Grease must stay in a robot's gear case although a torch cable passes through its middle. A gear wheel turning under the case's roof carries a lip seal, 50 x 58 x 4; design the fixed part that it runs on.

Datum: underside of the roof. The roof is aluminium, 7 mm thick, with a 48 mm bore. The seal lies 0.5 to 4.5 mm below the datum, its lip between 1.5 and 3 mm. Below the seal the wheel has a 52 mm recess with its floor at 5.5 mm. The cable needs 45 mm clear throughout and rubs along the edges as the wrist bends.

The wheel turns at up to 87 rpm, back and forth. The case may warm by 50 K, and the part must stay tight in it. The seal is pushed on from below. Each robot has one; plan for 1,500 a year.

A lip would soon groove aluminium, so the track is a separate steel sleeve, turned from hollow bar in 42CrMo4 and hardened to 52 HRC. Track and shank are ground on one mandrel, which keeps them concentric.

There is little room: 45 mm inside and 50 mm outside leave a 2.5 mm wall. The shank is 48.05 mm across and 7 mm long, pressed into the roof. Aluminium outgrows steel by about 11 x 10⁻⁶ x 48 x 50 = 0.026 mm, so roughly half of the 0.05 mm grip remains when warm. The step from 48 to 50 mm stops against the roof.

The track is cylindrical to 3.5 mm below the roof, past the lip. A slope then narrows it to 48.6 mm, over which the seal slides on. The sleeve ends at 5 mm, clear of the recess's floor. Both ends of the bore are chamfered for the cable.

The model, in CadQuery:

```python
"""Seal sleeve. Stands in the housing round the torch cable; the gear wheel's lip seal runs on it. The underside of the roof is at z = -62, and z points up."""

import cadquery as cq

PASSAGE = 45
CASE_TOP = -55
SPINDLE_TOP = -62.5
WHEEL_SEAL, SEAL_SEAT_D, CASE_ROOF = (50, 58, 4), 48, SPINDLE_TOP + 0.5  # the lip seal, the seat of the sleeve that it runs on, and the underside of the roof
SEAL_Z = SPINDLE_TOP - WHEEL_SEAL[2]
SEAL_TRACK, SEAL_SHANK = WHEEL_SEAL[0] / 2, (SEAL_SEAT_D + 0.05) / 2  # radii; the shank stays tight in the warm housing
SEAL_SLEEVE = ([(SEAL_TRACK - 0.7, SEAL_Z - 0.5), (SEAL_TRACK, SEAL_Z + 1), (SEAL_TRACK, CASE_ROOF), (SEAL_SHANK, CASE_ROOF), (SEAL_SHANK, CASE_TOP - 0.5), (SEAL_SHANK - 0.3, CASE_TOP)],
               [(PASSAGE / 2 + r, z) for r, z in ((0.5, SEAL_Z - 0.5), (0, SEAL_Z), (0, CASE_TOP - 1.5), (0.7, CASE_TOP))])  # as radius and height


def turned(profile):
    """A profile of (radius, height) points revolved about the z axis."""
    return cq.Workplane("XZ").polyline(profile).close().revolve(360, (0, 0, 0), (0, 1, 0))


outside, inside = SEAL_SLEEVE
result = turned(outside + inside[::-1])
```
